Four hundred cross members a year are needed for the frame of a spraying drone, one for the nose and one for the tail, each spanning two corner blocks whose shoulders stand 138 mm either side of its middle and whose spigots, 25.8 × 55.8 mm and 35 mm long, have M6 threads on the inner side 12 mm from the shoulder and 19 mm above and below centre, and are bonded in as well as screwed, so that they cannot rock. Measured from the middle, M4 screws must hold a deck at ±98, a battery socket at ±38 and a tail cover at ±82 on top, a chin cover at ±66 underneath, and on the outer face a camera at ±48, 5 mm above centre, and a nose panel at ±88, 8 mm below; a 31.8 mm cable liner passes diagonally close to each inner end. Each rotor lifts with 330 N, 489 mm outboard of the side members that carry the weight, so the member bends under 161 N·m, outdoors and in spray.

The spigots set the inside at 26 × 56 mm. A 2 mm wall makes a 30 × 60 mm box, which is sawn to 276 mm. Through a hole in the top, 161 N·m gives about 34 MPa, far below the yield of 6061-T6.

A 2 mm wall is too thin for M4 threads, so the twelve fixing points are holes for blind rivet nuts, countersunk for flush heads so that the covers and brackets lie flat. Every beam has the holes of both nose and tail. One drilling jig then serves all 400, and a spare fits either end.

Four 6.6 mm holes in the inner wall take the corner screws. A 24 mm annular cutter bites 6.5 mm into each end of that wall, to clear the cable liner. The beam is anodised after drilling.

CAD program (CadQuery, mm):

```python
"""End beam."""

import cadquery as cq

CORNER_Y = 170
ARM_Z = 522  # the middle of beams and arms
BEAM_W, BEAM_H, BEAM_WALL = 30, 60, 2
SHOULDER = 32
BEAM_SCREW_AT, BEAM_SCREW_Z = 12, 19  # from the beam's end, and from its middle
BEAM_SCREW_HOLE_D = 6.6
RIVET_NUT_D = 6
RIVET_NUT_HEAD = 6.8
NOTCH_D, NOTCH_DEPTH = 24, 6.5  # in each end of a beam, round the cable liner
PANE_Z = 527
TAIL_SCREW_Y, NOSE_SCREW_AT, CHIN_SCREW_Y = 82, (88, 514), 66
DECK_SCREW_Y = 98
SOCKET_EAR, CAMERA_EAR = 38, 48

END_HALF = CORNER_Y - SHOULDER
HOLE_DEPTH = BEAM_WALL + 0.3  # through one wall only

FRONT = cq.Workplane("XZ", origin=(0, -BEAM_W / 2, 0))
BACK = cq.Workplane("ZX", origin=(0, BEAM_W / 2, 0))
TOP = cq.Workplane("XY", origin=(0, 0, BEAM_H / 2))
BOTTOM = cq.Workplane("YX", origin=(0, 0, -BEAM_H / 2))


def beam(half):
    bore = cq.Workplane("XY").box(2 * half, BEAM_W - 2 * BEAM_WALL, BEAM_H - 2 * BEAM_WALL)
    return cq.Workplane("XY").box(2 * half, BEAM_W, BEAM_H).edges("|X").fillet(BEAM_WALL).cut(bore)


def beam_holes(part, half):
    return (
        part.copyWorkplane(FRONT)
        .rarray(2 * (half - BEAM_SCREW_AT), 2 * BEAM_SCREW_Z, 2, 2)
        .hole(BEAM_SCREW_HOLE_D, HOLE_DEPTH)
    )


def beam_notches(part, half):
    """They are cut with an annular cutter."""
    x = half + NOTCH_D / 2 - NOTCH_DEPTH
    return part.copyWorkplane(FRONT).pushPoints([(-x, 0), (x, 0)]).hole(NOTCH_D, HOLE_DEPTH)


def in_wall(part, wall, points):
    """For an M4 rivet nut with a flush head."""
    return part.copyWorkplane(wall).pushPoints(points).cskHole(RIVET_NUT_D, RIVET_NUT_HEAD, 90, HOLE_DEPTH)


def make_end_beam():
    part = beam(END_HALF)
    part = beam_holes(part, END_HALF)
    part = beam_notches(part, END_HALF)
    part = in_wall(part, TOP, [(side * x, 0) for side in (-1, 1) for x in (SOCKET_EAR, TAIL_SCREW_Y, DECK_SCREW_Y)])
    part = in_wall(part, BOTTOM, [(0, side * CHIN_SCREW_Y) for side in (-1, 1)])
    return in_wall(part, BACK, [(z - ARM_Z, side * x) for side in (-1, 1) for x, z in ((CAMERA_EAR, PANE_Z), NOSE_SCREW_AT)])


result = make_end_beam()
```
